The underside of a one-off electric tracked vehicle needs a hull that carries a 5.8 kg battery and keeps stones and most splashes out, but lets water drain. It hangs on two lengthwise box tubes, 40 mm high, with outer faces 606 mm apart, by M6 bolts at mid-height, 230 and 40 mm ahead of the vehicle's middle and 110 mm behind it; cross tubes of the same height, 20 mm wide, are centred 295 mm ahead and 330 mm behind, and nuts under the rear one reach 7.5 mm ahead of its centre. Steel hangers inside end 52.5 mm below the tubes' undersides and are clamped through the floor to suspension brackets by M6 bolts on 60 × 112 mm patterns, 256 mm to each side; the battery's four M6 bolts stand 98 mm to each side, 125 mm ahead and 15 mm behind. Nothing may hang more than 65 mm below the tubes.

The suspension's load passes from bracket to hanger, so the floor is only clamped between them and has to carry just the battery. Sheet of 2.5 mm 5052-H32 is enough for that, and it folds at an inside radius of one thickness without cracking.

For a single hull, one laser-cut blank folded on the brake needs no tooling. The floor lies against the hangers, 55 mm below the tubes at its underside. Its ends rise at about 32 degrees to lips under the cross tubes, so the hull slides over an obstacle instead of catching it.

The side walls stand outside the lengthwise tubes and bolt to them at three points a side. The corners stay open: they need no welding, and they drain the hull. All bolt holes are 6.6 mm, which leaves some room for folding errors.

The model, in build123d:

```python
"""Tub. Floor, sloping ends and sides from one blank; its corners stay open and drain it.

Drawn where it stands: z is up from the ground, with the tubes' undersides at 272; y = 0 is the vehicle's middle, and its nose points to -y.
"""

from build123d import *

BEAM_Z = 292
ARM_X = 286
ARM_W = 20
WELD_LAND = 4
PIVOT_L = 88  # length of the suspension arm's pivot, on whose middle each bracket is centred
PIVOT_X = ARM_X + ARM_W / 2 + WELD_LAND - PIVOT_L / 2
BRACKET_BOLTS = (60, 112)
TUBE_W = 20
TUBE_H = 40
FRAME_TOP, FRAME_BOTTOM = BEAM_Z + TUBE_H / 2, BEAM_Z - TUBE_H / 2
CROSS_Y = -295
REAR_Y = 330
LONGERON_X = 293
SIDE_BOLTS = (-230, -40, 110)
TUB_T, TUB_Z, TUB_FLOOR_Y, TUB_RIM_Y = 2.5, 217, 192, 275
TUB_X = LONGERON_X + TUBE_W / 2
BATTERY = (160, 250, 100)
STRAP_Y = (-125, 15)
STRAP_BOLT_X = BATTERY[0] / 2 + 18
CUT = Mode.SUBTRACT


def outline(corners, plane=Plane.XY):
    """A closed sketch through corners (a, b) or (a, b, radius)."""
    with BuildSketch() as flat:
        with BuildLine():
            Polyline(*[c[:2] for c in corners], close=True)
        make_face()
        for a, b, r in (c for c in corners if c[2:] and c[2]):
            fillet(flat.vertices().sort_by_distance((a, b, 0))[0], r)
    face = flat.face()
    return plane * (face if face.normal_at().Z > 0 else -face)


def both_halves(half):
    """The corners of an outline that is symmetric about a = 0."""
    return [*half, *[(-c[0], *c[1:]) for c in reversed(half) if c[0]]]


def folded(line, t, plane, radius=None):
    """The section of a bent sheet: one face follows the line, and the metal lies to its left."""
    spots = [Vector(p) for p in line]
    ways = [(b - a).normalized() for a, b in zip(spots, spots[1:])]
    r, near, far = radius or t, [], []
    for spot, before, after in zip(spots, [ways[0], *ways], [*ways, ways[-1]]):
        turn = before.cross(after).Z
        other = spot + Vector(-before.Y - after.Y, before.X + after.X) * (t / (1 + before.dot(after)))
        near.append((spot.X, spot.Y, 0 if abs(turn) < 1e-9 else r + t * (turn > 0)))
        far.append((other.X, other.Y, 0 if abs(turn) < 1e-9 else r + t * (turn < 0)))
    return outline(near + far[::-1], plane)


def block(xs, ys, zs, mode=Mode.ADD):
    """A square feature between two values on each axis."""
    with Locations((min(xs), min(ys), min(zs))):
        Box(*(abs(b - a) for a, b in (xs, ys, zs)), align=Align.MIN, mode=mode)


def holes(d, spots, plane=Plane.XY, reach=(-1000, 1000)):
    """Holes square to the plane."""
    add([Solid.make_cylinder(d / 2, reach[1] - reach[0], Plane(plane.from_local_coords((*p, reach[0])), plane.x_dir, plane.z_dir)) for p in spots], mode=CUT)


def corners_of(width, length, x=0, y=0):
    return [(x + a * width / 2, y + b * length / 2) for a in (-1, 1) for b in (-1, 1)]


BRACKET_SPOTS = [p for side in (-1, 1) for p in corners_of(*BRACKET_BOLTS, side * PIVOT_X)]
STRAP_BOLTS = [(side * STRAP_BOLT_X, y) for y in STRAP_Y for side in (-1, 1)]

lip, side = FRAME_BOTTOM - TUB_T, TUB_X + TUB_T
slope = (lip - TUB_Z) / (TUB_RIM_Y - TUB_FLOOR_Y)
flat, bent = TUB_FLOOR_Y - 5, TUB_Z + 2 * TUB_T
with BuildPart() as tub:
    extrude(folded([(CROSS_Y - 4, lip), (-TUB_RIM_Y, lip), (-TUB_FLOOR_Y, TUB_Z), (TUB_FLOOR_Y, TUB_Z), (TUB_RIM_Y, lip), (REAR_Y - 8, lip)], TUB_T, Plane.YZ), TUB_X - 0.4, both=True)
    for s in (-1, 1):
        block((s * (TUB_X - TUB_T), s * side), (-flat - 3, flat + 3), (TUB_Z, TUB_Z + 20), CUT)
    extrude(folded([(-side, bent + 3), (-side, TUB_Z), (side, TUB_Z), (side, bent + 3)], TUB_T, Plane.XZ), flat, both=True)
    wall = both_halves([(TUB_FLOOR_Y + (bent + 1 - TUB_Z) / slope, bent + 1), (TUB_RIM_Y + 4, FRAME_BOTTOM, 5), (TUB_RIM_Y + 4, FRAME_TOP - 2, 5)])
    for x in (-side, TUB_X):
        extrude(outline(wall, Plane.YZ.offset(x)), TUB_T)
    holes(6.6, [(y, BEAM_Z) for y in SIDE_BOLTS], Plane.YZ)
    holes(6.6, BRACKET_SPOTS + STRAP_BOLTS)

result = tub.part
```
